The open shaft of a laboratory plate tower needs an upright back panel, 150 a year. In mm from the tower's underside and centre line, side walls 95.25 apart bring M3 screws at heights 64, 366, 670, 780 and 974; a base plate, its top at 3.04, brings M3 screws at ±40; two corner guides bring M3 screws at ±38.5, heights 305, 535, 765 and 995; a drip tray, 84 wide, slides out between heights 136 and 156, and its face, which reaches up to 162, stops against the panel; and a reflector foil, 12 wide and 8 high, looks into the shaft at −36, height 1,040, above a rim at 1,035. The side walls end 11 mm behind the shaft, a jammed plate can push one guide up with 300 N, and surfaces are wiped with detergent and 70% ethanol.

Screws enter this panel from the sides, from below and through its face, so it is solid bar and not folded sheet: 6061-T6, sawn to length, routed, tapped and anodised against the wiping. At 9.525 mm thick it keeps 3.3 mm of metal on each side of an M3 edge thread and stays inside the walls' back edges.

The tray's window is 85 × 23 mm, which gives the tray 0.5 mm at each side and 1.5 mm above and below. The tray's face overlaps the panel by 4.5 mm above the window, and that strip is its stop. The posts beside the window are 5.1 mm wide. If one post took the whole 300 N, it would see 300 / (5.1 × 9.5) = 6 MPa.

The foil sits above the rim, so an ear 20.6 mm wide rises 12 mm there and leaves 3 mm over the foil. The ear's foot has a 7.5 mm radius and the window's corners 2.5 mm, which a router bit can cut.

CAD program (FreeCAD, mm):

```python
"""Rear panel. An ear above the rim carries the stack sensor's reflector; the tray is drawn through the window."""

import math
import FreeCAD as App
import Part
from FreeCAD import Vector

RIM = 1035
INNER = 95.25                               # between the side walls: 3 3/4 inch flat bar
SHEET = 3.04
PANEL_T = 9.525
WALL_SCREW_Z = (64, 366, 670, 780, 974)
BASE_SCREW_X = 40
GUIDE_L = 770
GUIDE_X = INNER / 2 - 0.1
GUIDE_Z = RIM - GUIDE_L / 2
GUIDE_SCREW_X = 9
GUIDE_SCREW_Z = (-345, -115, 115, 345)
TRAY_W = 84
TRAY_H = 20
TRAY_Z = 136
TRAY_WINDOW = (TRAY_W + 1, TRAY_H + 3, 2.5)
EAR_X = -27
EAR_Z = RIM + 12
UP = Vector(0, 0, 1)
BACK = Vector(0, 1, 0)
SIDES = (-1, 1)
PITCH = {2: 0.4, 3: 0.5, 4: 0.7, 5: 0.8}


def drill(shape, at, along, d, depth, kind):
    """Like holes: their mouths, their way, diameter of the thread, depth and kind: tapped (through) or blind (tapped)."""
    for p in at:
        shape = shape.cut(Part.makeCylinder(d / 2, depth, p, along))
        if kind == "blind":
            shape = shape.cut(Part.makeCylinder((d - PITCH[d]) / 2, depth + 3 * PITCH[d], p, along))
    return shape


def edge_holes(y, heights):
    """The threads in both edges of an upright that take the wall screws."""
    return [([Vector(s * INNER / 2, y, z) for z in heights], Vector(-s, 0, 0), 3, 8, "blind") for s in SIDES]


def rounded(corners):
    """A face in the XZ plane from square corners (x, z, radius)."""
    points = [Vector(x, 0, z) for x, z, radius in corners]
    starts, middles, ends = [], [], []
    for i, p in enumerate(points):
        radius = corners[i][2]
        before = (points[i - 1] - p).normalize()
        after = (points[(i + 1) % len(points)] - p).normalize()
        starts.append(p + before * radius)
        middles.append(p + (before + after) * (radius * (1 - math.sqrt(0.5))))
        ends.append(p + after * radius)
    edges = []
    for i, corner in enumerate(corners):
        edges.append(Part.LineSegment(ends[i - 1], starts[i]).toShape())
        if corner[2]:
            edges.append(Part.Arc(starts[i], middles[i], ends[i]).toShape())
    return Part.Face(Part.Wire(edges))


GUIDE_THREADS = ([Vector(s * (GUIDE_X - GUIDE_SCREW_X), 0, GUIDE_Z + z) for s in SIDES for z in GUIDE_SCREW_Z], BACK, 3, PANEL_T, "tapped")
REAR_HOLES = [*edge_holes(PANEL_T / 2, WALL_SCREW_Z), GUIDE_THREADS,
              ([Vector(s * BASE_SCREW_X, PANEL_T / 2, SHEET) for s in SIDES], UP, 3, 8, "blind")]
EAR = [(EAR_X, RIM, 7.5), (EAR_X, EAR_Z, 3)]


def rear_outline():
    x = INNER / 2
    return rounded([(-x, SHEET, 0), (x, SHEET, 0), (x, RIM, 0), *EAR, (-x, EAR_Z, 0)])


def tray_window():
    width, height, radius = TRAY_WINDOW
    x = width / 2
    low = TRAY_Z + TRAY_H / 2 - height / 2
    high = low + height
    return rounded([(-x, low, radius), (x, low, radius), (x, high, radius), (-x, high, radius)])


panel = rear_outline().extrude(BACK * PANEL_T)
panel = panel.cut(tray_window().extrude(BACK * PANEL_T))
for row in REAR_HOLES:
    panel = drill(panel, *row)

result = panel
Part.show(result)
```
